A ball bearing at the back of a servo motor fixes the shaft's position lengthwise. Its outer ring sits in a cast hub and needs holding from behind.

The ring is 32 mm across and stands 0.2 mm proud of the hub's face. Three M3 threads lie in that face on a 41 mm circle, 120 degrees apart. A spring pushes the shaft, and so the ring, rearward with a steady 70 N. The inner ring turns at 6,000 rpm, and a circlip turning with it reaches 18.3 mm across. That circlip is fitted last, with pliers, through the middle of your part.

Two posts limit the outside to 51.8 mm, and an encoder coupling begins 6 mm behind the ring. It runs warm and dry. 6,000 a year.

Three screws outside the ring must press on its edge, so the part is a flat washer that bends very slightly. Spring steel 301, 1.5 mm thick, stays elastic as the screws draw it toward the hub across the 0.2 mm step. The ring is therefore always nipped, and the 70 N can't shift it.

The 27 mm bore laps the ring by 2.5 mm all round. It clears the turning circlip by more than 4 mm and leaves room for the pliers. The outside is 51 mm, just inside the posts, which leaves 3.3 mm of metal beyond each 3.4 mm screw hole.

With M3 cap heads the stack is 4.5 mm high, 1.5 mm short of the coupling. A compound die pierces and blanks the part in one stroke, which keeps bore and holes true to each other. Tumbling takes off the burr.

The model, in OpenSCAD:

```openscad
// Bearing keeper.

$fn = 96;

M3_CLEAR = 3.4;
SHOULDER_D = 27;
KEEPER_PCD = 41;
KEEPER_OD = 51;
KEEPER_T = 1.5;
KEEPER_START = 30;

linear_extrude(KEEPER_T)
    difference() {
        circle(d = KEEPER_OD);
        circle(d = SHOULDER_D);
        for (k = [0:2])
            rotate(KEEPER_START + 120 * k)
                translate([KEEPER_PCD / 2, 0])
                    circle(d = M3_CLEAR);
    }
```
